Under each end of a robot gripper's box hangs a row of three air cylinders that push holding feet downward. One beam joins them to the end wall above.

Datum: middle of the beam's top face, x along it, y toward the box.

- End wall, 12 mm thick, stands on top with its mid-plane at y 34. It has M8 threads at x ±40, ±120, ±160 and 6 mm dowels at x ±70. A notch in its lower edge at x 0, 46 mm wide and 40 mm high, leaves room for the centre cylinder's guide rod and two of its screw heads.
- Cylinders hang at x −290, 0 and 290. Each rear face has M5 threads, 8.3 mm deep, at ±13 in x and ±35 in y from its centre.
- Two 12 mm guide rods per cylinder, at y ±29, stand out 24 mm behind that face and slide.
- A floor plate ends at y 45.
- Each outer foot pulls down with 125 N; parked, it pushes up with 190 N at x ±318, y −127.
- Free threads are wanted for added devices.
- Four beams a year.

The outer cylinders hang well beyond the wall's last screws, so the beam is a cantilever there: 190 N × 158 mm = 30 N m. I use 6061-T6 plate, 620 × 88 × 18 mm. At the screw at x 160, where the counterbore leaves 73 mm of width, the stress is about 8 MPa. Twisting adds about 3 MPa, and the beam bends less than 0.1 mm.

The 88 mm width holds the cylinders' screw heads and stops 1 mm short of the floor plate. Guide rods pass through 15 mm holes, 1.5 mm clear all round.

M5 heads sink 5.4 mm into the top face. A 20 mm screw then reaches 7.4 mm into the 8.3 mm thread. The M8 go in from below, beside the cylinders.

One dowel has a round hole and the other a slot, which takes up the error in their spacing. Two free M5 threads stand at x ±230. All of it is plain milling and drilling.

CAD program (build123d, mm):

```python
"""Cross beam. The origin is the middle of the underside, so the top face, the brief's datum, is at z 18; x and y are the brief's."""

from build123d import *

CLEAR = {3: 3.4, 4: 4.5, 5: 5.5, 6: 6.6, 8: 9, 10: 11}
SINK = {3: 6.5, 5: 10, 8: 15, 10: 18}  # counterbores
EDGE = 0.8  # chamfer round every plate
LEAD_IN = 0.4  # chamfer of reamed holes
DOWEL = 6
SLIP = 0.02
SLOT_RUN, PIN_DEEP = 1.5, 9  # of two dowels in an edge the second stands in a slot, which takes up the error of their pitch
WALL = 12
BOX_Y = 250
WALL_Y = BOX_Y - WALL / 2
BEAM_L, BEAM_W, BEAM_T, BEAM_Y = 620, 88, 18, 278
BEAM_SCREWS, BEAM_DOWELS, BEAM_SPARE = [-160, -120, -40, 40, 120, 160], [-70, 70], (230, -30)
BEAM_SINK, BEAM_TOP_SINK, ROD_HOLE = 9, 5.4, 15
GUIDE_X = 29
REAR_SCREWS = [(x, y) for x in (-35, 35) for y in (-13, 13)]
FEET = {"left": -290, "centre": 0, "right": 290}
DOWN = (Align.CENTER, Align.CENTER, Align.MAX)


def frame(origin, z=(0, 0, 1), x=None):
    """A place by its origin and its axes."""
    return Plane(origin=origin, z_dir=z, x_dir=x or ((0, 0, 1) if abs(z[0]) > 0.9 else (1, 0, 0))).location


BEAM_RODS = [(x, s * GUIDE_X) for x in FEET.values() for s in (-1, 1)]
BEAM_M5 = [(x + v, u) for x in FEET.values() for u, v in REAR_SCREWS]
BEAM_M8 = [(x, BEAM_Y - WALL_Y) for x in BEAM_SCREWS]
BEAM_PINS = [(x, BEAM_Y - WALL_Y) for x in BEAM_DOWELS]
BEAM_SPARES = [(s * BEAM_SPARE[0], BEAM_SPARE[1]) for s in (-1, 1)]


def on_top(points, z):
    return [((x, y, z), (0, 0, 1)) for x, y in points]


def underneath(points):
    return [((x, y, 0), (0, 0, -1)) for x, y in points]


def bore(mouths, d, depth):
    with Locations(*[frame(*m) for m in mouths]):
        Cylinder(d / 2, depth, align=DOWN, mode=Mode.SUBTRACT)


def through(points, d):
    with Locations(*points):
        Hole(d / 2)


def lead_in(mouths, d):
    with Locations(*[frame(*m) for m in mouths]):
        Cone(d / 2, d / 2 + LEAD_IN, LEAD_IN, align=DOWN, mode=Mode.SUBTRACT)


def reamed(points, d, thickness):
    through(points, d)
    lead_in(on_top(points, thickness) + underneath(points), d)


def dowel_slot(mouth, d, depth, along=(1, 0, 0)):
    """A slot as wide as a reamed hole, which runs toward the other dowel."""
    face = Plane(frame(*mouth, along))
    with BuildSketch(face) as slot:
        SlotCenterToCenter(SLOT_RUN, d)
    extrude(slot.sketch, amount=-depth, mode=Mode.SUBTRACT)
    with BuildSketch(face) as lip:
        SlotCenterToCenter(SLOT_RUN, d + 2 * LEAD_IN)
    extrude(lip.sketch, amount=-LEAD_IN, taper=45, mode=Mode.SUBTRACT)


def break_edges(part):
    faces = part.faces().sort_by(Axis.Z)
    chamfer(faces[0].edges() + faces[-1].edges(), EDGE)


with BuildPart() as beam:
    with BuildSketch():
        Rectangle(BEAM_L, BEAM_W)
    extrude(amount=BEAM_T)
    break_edges(beam)
    through(BEAM_RODS, ROD_HOLE)
    through(BEAM_M5, CLEAR[5])
    bore(on_top(BEAM_M5, BEAM_T), SINK[5], BEAM_TOP_SINK)
    through(BEAM_M8, CLEAR[8])
    bore(underneath(BEAM_M8), SINK[8], BEAM_SINK)
    through(BEAM_SPARES, 5)
    reamed(BEAM_PINS[:1], DOWEL + SLIP, BEAM_T)
    dowel_slot(on_top(BEAM_PINS, BEAM_T)[1], DOWEL + SLIP, PIN_DEEP)

result = beam.part
```
